This is the foremost cross frame in a UAV's pod. It holds the front of the equipment floor and ties floor, skin and two longitudinal tubes together.

Datum: x from the centre line, z up from the runway; the frame's front face is at y 190. There the pod measures 88.6 mm in half width at z 397 and its keel is at z 333, outside a 2 mm skin. A strip 30 mm wide and 1.2 mm thick backs the keel's seam. The floor's underside is at z 360, and it is 106 mm wide. Two 12 mm carbon tubes pass at x ±68.5, z 378, splayed outward by 3.7°.

Ballast plates, up to 90 mm wide there, stand on the floor right through the frame's plane, and air hoses pass beside them. A hatch ledge reaches down to z 429. In a hard landing the floor presses down with 440 N. Everything is bonded. 30 a year.

Ballast and hoses rule out a closed ring, so the frame is a U: an outline that follows the skin, with an opening 108 mm wide above z 360 in which the floor lies. Its arms stop at z 420, 9 mm below the hatch ledge.

It is cut by laser from 6 mm birch plywood. That is light, gives a broad edge for gluing to the skin, and needs no tool.

The narrowest place under load is the opening's lower corner, where about 14 mm of wood is left under the floor. If the tubes carried everything, half the load, 220 N, would act 14.5 mm away: 3.2 N m on 190 mm³, or 17 MPa. Birch plywood bears that, and the bonded skin helps.

The tubes pass through slightly oblong holes, since they cross at a slant. About 8 mm of wood remains inside each. A shallow notch at the keel clears the seam's strip.

The model, in CadQuery:

```python
"""Nose frame. X and Z are the brief's; Y runs aft from 0 on the front face, which stands at y 190 in the pod."""

from math import cos, radians, sin, sqrt, tan
import cadquery as cq

GLUE = 0.12  # bond line
POD_ROWS = [
    (0, 10, 373, 383, 393, 2.0, 2.0),
    (30, 30, 364, 385, 410, 2.0, 2.0),
    (100, 62, 348, 390, 451, 2.1, 2.2),
    (250, 102, 326, 403, 510, 2.3, 2.4),
    (450, 132, 314, 425, 555, 2.7, 2.6),
    (700, 148, 309, 447, 608, 3.0, 2.8),
    (950, 148, 307, 462, 652, 3.1, 2.8),
    (1200, 141, 306, 474, 679, 3.2, 2.8),
    (1430, 128, 314, 492, 688, 3.3, 2.8),
    (1670, 100, 352, 515, 669, 3.3, 2.6),
]
POD_WALL = 2.0
POD_DRAFT = 1.5
KEEL_STRIP = (30, 1.2)  # the strips that back the keel's seam
PLY = 6
NOSE_FRAME_Y = 190
NOSE_FLOOR_Z = 360
LONGERON_D = 12
LOWER_LONGERON = (cq.Vector(68, 186, 378), cq.Vector(120, 985, 378))


def oblong(u, v):
    return (
        cq.Workplane("XZ")
        .center((u[0] + u[1]) / 2, (v[0] + v[1]) / 2)
        .rect(u[1] - u[0], v[1] - v[0])
        .extrude(-PLY)
    )


def smooth_row(stations, rows, s):
    """The row at station s, on smooth curves through the rows."""
    last = len(rows) - 1
    k = min(max(sum(a <= s for a in stations) - 1, 0), last - 1)
    h = stations[k + 1] - stations[k]
    t = (s - stations[k]) / h
    values = []
    for column in zip(*rows):
        p, q = (
            (column[min(i + 1, last)] - column[max(i - 1, 0)])
            / (stations[min(i + 1, last)] - stations[max(i - 1, 0)])
            for i in (k, k + 1)
        )
        values.append(
            (1 + 2 * t) * (1 - t) ** 2 * column[k]
            + t * (1 - t) ** 2 * h * p
            + t * t * (3 - 2 * t) * column[k + 1]
            + t * t * (t - 1) * h * q
        )
    return values


def pod_row(y):
    return smooth_row([sqrt(row[0] + 12) for row in POD_ROWS], POD_ROWS, sqrt(y + 12))[1:]


def pod_skin(y, angle):
    half, bottom, mid, top, above, below = pod_row(y)
    c, s = cos(radians(angle)), sin(radians(angle))
    n, high = (above, top - mid) if s > 0 else (below, mid - bottom)
    r = (abs(c) ** n + abs(s) ** n) ** (-1 / n)
    return cq.Vector(half * r * c, y, mid + r * s * (high - tan(radians(POD_DRAFT)) * abs(half * r * c)))


def pod_normal(y, angle):
    along = pod_skin(y + 0.5, angle) - pod_skin(y - 0.5, angle)
    return along.cross(pod_skin(y, angle + 0.2) - pod_skin(y, angle - 0.2)).normalized()


def pod_point(y, angle, depth=0.0):
    """The point at station y that lies depth under the skin; angle 0 is the left flank, 90 the crown."""
    n = pod_normal(y, angle)
    return pod_skin(y, angle) - cq.Vector(n.x, 0, n.z) * (depth / (n.x**2 + n.z**2))


KEEL_SEAT = POD_WALL + 0.2  # the glue fills the keel's crease


def frame_blank(under=POD_WALL + GLUE):
    """The pod's inside where the frame stands, one ply thick."""
    run = []
    for k in range(25):
        angle = -90 + 7.5 * k
        found = [pod_point(y, angle, under) for y in (NOSE_FRAME_Y, NOSE_FRAME_Y + PLY)]
        away = pod_normal(NOSE_FRAME_Y + PLY, angle)
        point = min(found, key=lambda p: p.x * away.x + p.z * away.z)
        run.append((point.x if 0 < k < 24 else 0, point.z))
    steps = list(range(len(run)))
    return (
        cq.Workplane("XZ")
        .spline(run, parameters=steps)
        .spline([(-x, z) for x, z in run[::-1]], parameters=steps)
        .wire()
        .extrude(-PLY)
    )


def keel_notch():
    width, thick = KEEL_STRIP
    strip = oblong((-width / 2 - 0.3, width / 2 + 0.3), (200, 400))
    return strip.cut(frame_blank(under=KEEL_SEAT + thick + GLUE))


def longeron_holes(longeron):
    a, b = longeron
    slope = (b.x - a.x) / (b.y - a.y)
    x = a.x + slope * (NOSE_FRAME_Y + PLY / 2 - a.y)
    bore = LONGERON_D + 0.12
    return (
        cq.Workplane("XZ")
        .pushPoints([(x, a.z), (-x, a.z)])
        .slot2D(slope * (PLY + 1) + bore, bore)
        .extrude(-PLY)
    )


result = (
    frame_blank()
    .cut(oblong((-200, 200), (420, 620)))
    .cut(oblong((-54, 54), (NOSE_FLOOR_Z, 500)))
    .cut(keel_notch())
    .cut(longeron_holes(LOWER_LONGERON))
)
```
